Four uprights on a moving gantry hold safety light curtains, one at each corner. Sender and receiver face each other across 4 m, so an upright must not sway out of line or stay bent after a knock.

Heights are from the top face of the horizontal arm that carries the upright. The arm is a 40 mm square tube, and its end meets the side of the upright. The curtain is held by two end holders, each with one M5 screw, at 251 and 689 mm, on the face toward the machine. Curtain and holders weigh 0.9 kg.

The gantry brakes at 0.6 g. Assume also that somebody grabs the top and pulls with 300 N. The curtain's lead runs outside. Dust and sparks are normal.

That makes 120 uprights a year.

The pull at the top decides, since braking adds almost nothing. I take 40 x 40 x 5 mm box section in S235, sawn to length and painted. It matches the arm, so the two tubes meet edge to edge and can be welded all round.

The post runs from 40 mm below the datum, level with the arm's underside, to 720 mm above it, 31 mm past the upper screw. That is 760 mm in all.

A pull of 300 N at 720 mm over the arm's centre line 20 mm lower makes 300 x 740 = 222,000 N mm. With about 6760 mm3, corners rounded, that is 33 MPa, far from a lasting bend, and the post's own bending moves the top about 1.3 mm.

The 5 mm wall also lets the two M5 threads be tapped straight into it, with a full diameter of engagement and no inserts. The open ends take push-in plugs.

The part in build123d (millimetres):

```python
"""Post."""

from build123d import *

UP = (0, 0, 1)
RIGHT = (1, 0, 0)
LEFT = (-1, 0, 0)
BACK = (0, 1, 0)
CUT = Mode.SUBTRACT


def both(half, middle=0):
    return middle - half, middle + half


def grid(*axes):
    """All points whose x, y and z are the numbers, or among the lists of numbers, given."""
    xs, ys, zs = (v if isinstance(v, (list, tuple)) else [v] for v in axes)
    return [(x, y, z) for x in xs for y in ys for z in zs]


TUBE_R = 6
POST = 40
POST_WALL = 5
POST_R = 6
POST_L = 760
CURTAIN_L = 370
CURTAIN_Z = 470
HOLDER_SCREW = 34


def spots(points, out):
    return [Plane(point, z_dir=out).location for point in points]


def bore(d, points, out, depth):
    with Locations(spots(points, out)):
        Cylinder(d / 2, depth, align=(Align.CENTER, Align.CENTER, Align.MAX), mode=CUT)


def across(axis, at):
    """The sketch plane square to an axis; its own axes are the other two, in order."""
    return {"x": Plane.YZ.offset(at), "y": Plane.XZ.offset(-at), "z": Plane.XY.offset(at)}[axis]


def pull(sketch, axis, span, mode=Mode.ADD):
    extrude(across(axis, span[0]) * sketch.sketch, span[1] - span[0], dir={"x": RIGHT, "y": BACK, "z": UP}[axis], mode=mode)


def box_tube(size, wall, axis, span, radius=TUBE_R):
    with BuildSketch() as section:
        RectangleRounded(*size, radius)
        RectangleRounded(size[0] - 2 * wall, size[1] - 2 * wall, radius - wall, mode=CUT)
    pull(section, axis, span)


with BuildPart() as post:
    box_tube((POST, POST), POST_WALL, "z", (-POST, POST_L - POST), POST_R)
    bore(5, grid(-POST / 2, 0, both(CURTAIN_L / 2 + HOLDER_SCREW, CURTAIN_Z)), LEFT, POST_WALL)

result = post.part
```
